Close the left end of the lifter's control box. Places are y/z in mm from the box's bottom front edge, y going back and z up.

- Tray, 1.5 mm stainless: a floor, a panel leaning back at 60° from the floor, inner bends of 1.5 radius, and a rim at z 124.5 that ends at y 83.9. Your outer face is flush with its edge.
- Lid: its back wall's inner face is at y 276.5, with M5 screws at z 25 and 103, 13 in from your outer face. Its skirt hangs 0.5 outside you, with an M5 screw at 102/113.5. Under its top, at z 126.5, an 8 wide sponge is pressed to 2; the sponge's edge is 3 in from your outer face.
- Through you: a hose union, thread 16.7, at 67/21, and a battery socket, thread M48, at 189/39.

The 0.2 kg battery is pushed in and pulled out by hand. Water and slurry outside. 150 a year.

This wall has to join the tray and hold the lid and its sponge. I make it from 1.5 mm stainless 304, the tray's own sheet, so that the two heat evenly in welding.

The flat part stands on the floor and follows the back of the panel. Its two front corners are rounded by 2 mm, to clear the tray's inner bends. Two folds turn inward. The top one is 12 mm wide and continues the tray's rim at the same height, so the sponge bears on one level. The rear one is 22 mm wide and lies against the lid's back wall. It stops 5 mm below the top rim, so that the folds do not meet in the corner. That leaves a hole there, 4 mm wide and 5 high. The lid's skirt covers only the front half of it, so left open it would let water and slurry in. After welding, I therefore have this hole and the relief of 2 by 2.5 mm under the end of the tray's rim degreased and filled with non-sag polyurethane sealant, flush with the faces around them. Tape on the outside backs it. In the corner it goes in as deep as the rim is wide, 12 mm, and is struck off level with the rim for the sponge. It cures before the lid goes on. The model shows the bare sheet, without the sealant.

M5 would have less than two turns in this sheet. The three holes for lid screws are therefore 6.4 mm, for clinch nuts. The union passes through a 17 mm hole, the battery socket through one of 48.3. Everything is laser-cut before folding.

The model, in CadQuery:

```python
"""Left side. The box's bottom front edge is at y -432, z 227 here, and the wall's outer face at x -195."""

from math import radians, sin, tan
import cadquery as cq

ARM_Z = 207
ARM_H = 40
ARM_TOP = ARM_Z + ARM_H / 2
SHEET, SHEET_R = 1.5, 1.5
BOX_W, BOX_H, BOX_REAR, BOX_FRONT, PANEL_ANGLE = 390, 128, -154, -432, 60
BOX_TOP, FLOOR_Z = ARM_TOP + BOX_H, ARM_TOP + SHEET
SIDE_FLANGE = 22
BEND_RELIEF = 2
RIM_W = 12
GASKET_T = 3
GASKET_SQUEEZE = 1
RIM_Z = BOX_TOP - SHEET - GASKET_T + GASKET_SQUEEZE
RIM_Y = BOX_FRONT + (RIM_Z - ARM_TOP) / tan(radians(PANEL_ANGLE))
SKIRT_SCREW = (-330, RIM_Z - 11)
LID_SCREW_X, LID_SCREW_ZS, CLINCH_HOLE = 182, (252, 330), 6.4
BATTERY_Y = -243
BATTERY_Z = 266
BATTERY_HOLE = 48
OUTLET_Y = -365
OUTLET_Z = 248


def folded(workplane, x, start, end, flange, t=SHEET, r=SHEET_R):
    """The section of a bent sheet that runs up its outer face at x and turns in to a flange."""
    return (
        workplane.moveTo(x, start)
        .lineTo(x, end - r - t)
        .tangentArcPoint((-r - t, r + t), relative=True)
        .lineTo(x - flange, end)
        .lineTo(x - flange, end - t)
        .lineTo(x - t - r, end - t)
        .tangentArcPoint((r, -r), relative=True)
        .lineTo(x - t, start)
        .close()
    )


holes = [(OUTLET_Y, OUTLET_Z, 17), (BATTERY_Y, BATTERY_Z, BATTERY_HOLE + 0.3)]

x, back, top, rim_end = BOX_W / 2, BOX_REAR - SHEET, RIM_Z - SHEET, RIM_Y + RIM_W
bend, eave = (outside - SHEET - SHEET_R - 1 for outside in (back, RIM_Z))
toe, brow = (
    BOX_FRONT + SHEET / sin(radians(PANEL_ANGLE)) + (z - ARM_TOP) / tan(radians(PANEL_ANGLE))
    for z in (FLOOR_Z, top)
)

web_plane = cq.Workplane("YZ", origin=(x - SHEET, 0, 0))
part = (
    web_plane.polyline([
        (toe, FLOOR_Z),
        (bend, FLOOR_Z),
        (bend, eave),
        (rim_end - BEND_RELIEF, eave),
        (rim_end - BEND_RELIEF, top),
        (brow, top),
    ])
    .close()
    .extrude(SHEET)
    .edges("|X")
    .edges(">>Y[0] or >>Y[1]")
    .fillet(SHEET_R + 0.5)
)
for y, z, d in [*holes, (*SKIRT_SCREW, CLINCH_HOLE)]:
    part = part.cut(web_plane.moveTo(y, z).circle(d / 2).extrude(SHEET))

# After welding, sealant fills the corner above this flange and the relief at the tray's rim
rear_flange = folded(
    cq.Workplane("XY", origin=(0, 0, FLOOR_Z)), x, bend, back, SIDE_FLANGE
).extrude(eave - 1 - FLOOR_Z)
rim = folded(
    cq.Workplane("XZ", origin=(0, rim_end, 0)), x, eave, RIM_Z, RIM_W
).extrude(rim_end - bend)
lid_screws = (
    cq.Workplane("XZ", origin=(0, back, 0))
    .pushPoints([(LID_SCREW_X, z) for z in LID_SCREW_ZS])
    .circle(CLINCH_HOLE / 2)
    .extrude(SHEET)
)

result = part.union(rear_flange).union(rim).cut(lid_screws).mirror("YZ")
```
